- Job: closes the rear of four blade slides in a rotating stripping head, and lets lever arms and cut sleeves pass.
- Datum: the head's axis; stations at 0, 90, 180 and 270 degrees; z = 0 at the front face.
- In front: a guide disc 148 mm in diameter, whose throat ends at 63 mm and widens by 1 mm in diameter per mm of depth. Blade holders slide on this plate, 0.5 mm to one side and 13.5 mm to the other of each station's line.
- Behind: a head body 144 mm in diameter. It backs the plate outside radius 67.5 at the stations.
- Through it: at each station two arms, 8 mm thick, centred 8 mm to either side, sweeping radii 36 to 67.
- Four M6 screws at 45 degrees and two 6 mm dowels at 29 and 209 degrees, all on a 122 mm circle.
- Load: 220 N rearward from each holder, at radius 50.
- 150 a year, oiled.

Eight openings and a large throat leave a thin lattice, so the plate is laser-cut from 42CrMo4 rather than milled from solid. Both faces are then ground, because the holders' running play depends on them. It ends 4.5 mm thick and 148 mm across, like a rim continued from the disc.

The arm slots are 9 mm wide, from 35 to 69 mm out, which gives each arm 0.5 mm per side. Between a pair stands a 7 mm web on which the holder presses. Even if only its outer end held, it would bend with 220 x 19/(7 x 4.5²/6) = 177 MPa, well within this steel.

The throat is bored as a cone from 63 to 67.5 mm, continuing the disc's flare, so a sleeve meets no step as it slides back. The cone makes the plate one-sided, and the dowels' 29 degrees prevent fitting it back to front.

CAD program (build123d, mm):

```python
"""Back plate. Here z counts rearward from the head's face: the plate's front face lies at z = 27, its rear face at 31.5."""

import math
from build123d import *

CLEAR = {3: 3.4, 4: 4.5, 5: 5.5, 6: 6.6, 8: 9}
FACE_D = 148
THROAT = 52
FLARE = 0.5
BLADE_S = 16
BACK_S = 27
BODY_S0 = 31.5
FACE_CIRCLE = 122
FACE_DOWEL_ANGLE = 29
LEVER_OFFSET = 8
PLATE_WAY = (35, 69, 1)
UP = (0, 0, 1)
BACK = (0, 1, 0)
RIGHT = (1, 0, 0)
ON = (Align.CENTER, Align.CENTER, Align.MIN)
SIDES = (-1, 1)


def facing(at, way, x=None):
    """A place whose z axis looks along way."""
    way = Vector(way).normalized()
    x = Vector(x or (BACK if abs(way.X) > 0.9 else RIGHT))
    return Plane(at, x_dir=x - way * x.dot(way), z_dir=way).location


def circle(d, count, start=0):
    return [(d / 2 * math.cos(a), d / 2 * math.sin(a)) for a in (math.radians(start + 360 * k / count) for k in range(count))]


def outline(*corners):
    """A sketch through corners (u, v), or (u, v, radius) where they are rounded."""
    with BuildSketch() as sketch:
        Polygon(*[c[:2] for c in corners], align=None)
        for u, v, radius in (c for c in corners if len(c) > 2):
            fillet(sketch.vertices().sort_by_distance((u, v, 0))[0], radius)
    return sketch.sketch


def prism(sketch, axis, start, end, mode=Mode.ADD):
    """Extrudes a sketch along x (drawn in y, z), y (drawn in x, z) or z."""
    plane, way = {"x": (Plane.YZ.offset(start), RIGHT), "y": (Plane.XZ.offset(-start), BACK), "z": (Plane.XY.offset(start), UP)}[axis]
    extrude(plane * sketch, amount=end - start, dir=way, mode=mode)


def turned(*profile, mode=Mode.ADD):
    """Revolves a profile (radius, z) about z."""
    revolve(Plane.XZ * outline(*profile), axis=Axis.Z, mode=mode)


def rounds(points, way, d, length, mode=Mode.ADD):
    with Locations(*[facing(p, way) for p in points]):
        Cylinder(d / 2, length, align=ON, mode=mode)


def holes(points, way, d, depth):
    rounds(points, way, d, depth, Mode.SUBTRACT)


def window(u0, u1, v0, v1, *radius):
    return outline((u0, v0, *radius), (u1, v0, *radius), (u1, v1, *radius), (u0, v1, *radius))


def level(points, z):
    return [(x, y, z) for x, y in points]


FACE_SCREWS, FACE_DOWELS = circle(FACE_CIRCLE, 4, 45), circle(FACE_CIRCLE, 2, FACE_DOWEL_ANGLE)


def quartered(sketch, z0, z1):
    """Cuts the same pocket at each of the four stations."""
    with BuildSketch() as pockets:
        with PolarLocations(0, 4):
            add(sketch)
    prism(pockets.sketch, "z", z0, z1, Mode.SUBTRACT)


def lever_way(side, inner, outer, corner):
    return window(inner, outer, side * LEVER_OFFSET - 4.5, side * LEVER_OFFSET + 4.5, corner)


def flared(s):
    """The throat's radius behind the blades."""
    return THROAT / 2 + FLARE * (s - BLADE_S)


with BuildPart() as plate:
    rounds([(0, 0, BACK_S)], UP, FACE_D, BODY_S0 - BACK_S)
    turned((0, BACK_S), (flared(BACK_S), BACK_S), (flared(BODY_S0), BODY_S0), (0, BODY_S0), mode=Mode.SUBTRACT)
    for side in SIDES:
        quartered(lever_way(side, *PLATE_WAY), BACK_S, BODY_S0)
    holes(level(FACE_SCREWS, 0), UP, CLEAR[6], BODY_S0)
    holes(level(FACE_DOWELS, 0), UP, 6, BODY_S0)

result = plate.part
```
